A robot's climbing arms are turned by a small motor through one pair of gears. This is the driven one. It passes its torque on by friction alone, so that a blow makes it slip.
- Pinion: 17 teeth, module 1, 20 degree pressure angle, teeth 8 mm wide; axes 27.5 mm apart.
- Seat: a smooth steel barrel, 15.96 mm across, on which the gear turns when it slips.
- Friction washers, 30 mm outside and 16.2 inside, press on both faces with 600 N.
- The gear's width must stay within the pinion's.
- Torque: 2.1 N m in use, 4.2 N m at slip.
- Slow, 4.5 rpm. Production is 40 a year.

The axes fix the tooth count: 2 x 27.5 - 17 = 38 teeth at module 1.

At slip the tooth force is 4.2 N m / 19 mm = 221 N. On a face 6 mm wide, with a form factor of 0.38, that bends the tooth at 221 / (6 x 1 x 0.38) = 97 MPa. A printed plastic tooth of this size would break; C45 steel carries it easily. Six millimetres also leaves 2 mm of the 8 mm pinion to spare.

The blank is a plain disc, turned and reamed to 16 mm, then hobbed on that bore so that the teeth run true to it. There is no hub or web: both faces are flat friction surfaces, and the 35.5 mm root circle lies outside the 30 mm washers, so these bear on whole metal. Both ends of the bore are chamfered 0.3 mm to slide onto the barrel.

CAD program (FreeCAD, mm):

```python
"""Gear."""

from math import acos, cos, degrees, pi, radians, sin, tan

import FreeCAD as App
import Part
from FreeCAD import Vector

MODULE, GEAR_TEETH, BACKLASH, PRESSURE_ANGLE = 1, 38, 0.08, 20
GEAR_BORE = 16
GEAR_W = 6
GEAR_D = MODULE * (GEAR_TEETH + 2)
EASE = 0.3


def spin(points):
    """Revolves an outline of (radius, z) about Z."""
    corners = [Vector(r, 0, z) for r, z in points]
    face = Part.Face(Part.makePolygon(corners + corners[:1]))
    return face.revolve(Vector(0, 0, 0), Vector(0, 0, 1), 360)


def polar(radius, angle):
    return Vector(radius * cos(radians(angle)), radius * sin(radians(angle)), 0)


def involute_disc(teeth):
    """A spur gear's section, with a tooth on +x."""
    pitch_r = MODULE * teeth / 2
    base, root, tip = pitch_r * cos(radians(PRESSURE_ANGLE)), pitch_r - 1.25 * MODULE, pitch_r + MODULE

    def half_angle(radius):
        rolled = [tan(a) - a for a in (radians(PRESSURE_ANGLE), acos(min(base / radius, 1)))]
        return degrees((pi * MODULE / 2 - BACKLASH) / (2 * pitch_r) + rolled[0] - rolled[1])

    radii = (root, pitch_r - 0.1 * MODULE, tip)
    edges = []
    for k in range(teeth):
        middle, following = k * 360 / teeth, (k + 1) * 360 / teeth
        rising = [polar(r, middle - half_angle(r)) for r in radii]
        falling = [polar(r, middle + half_angle(r)) for r in reversed(radii)]
        edges += [
            Part.Arc(*rising).toShape(),
            Part.Arc(rising[-1], polar(tip, middle), falling[0]).toShape(),
            Part.Arc(*falling).toShape(),
            Part.LineSegment(falling[-1], polar(root, following - half_angle(root))).toShape(),
        ]
    return Part.Face(Part.Wire(edges))


# The bored blank: its outer cones run on past the tooth tips and meet at mid-width
bore_r, rim_r = GEAR_BORE / 2, GEAR_D / 2 - EASE
blank = spin([
    (bore_r, EASE),
    (bore_r + EASE, 0),
    (rim_r, 0),
    (rim_r + GEAR_W / 2, GEAR_W / 2),
    (rim_r, GEAR_W),
    (bore_r + EASE, GEAR_W),
    (bore_r, GEAR_W - EASE),
])
# Turned by half a tooth, so that the seam lies in a gap
blank = blank.rotated(Vector(0, 0, 0), Vector(0, 0, 1), 180 / GEAR_TEETH)

gear = involute_disc(GEAR_TEETH).extrude(Vector(0, 0, GEAR_W)).common(blank)

result = gear
Part.show(result)
```
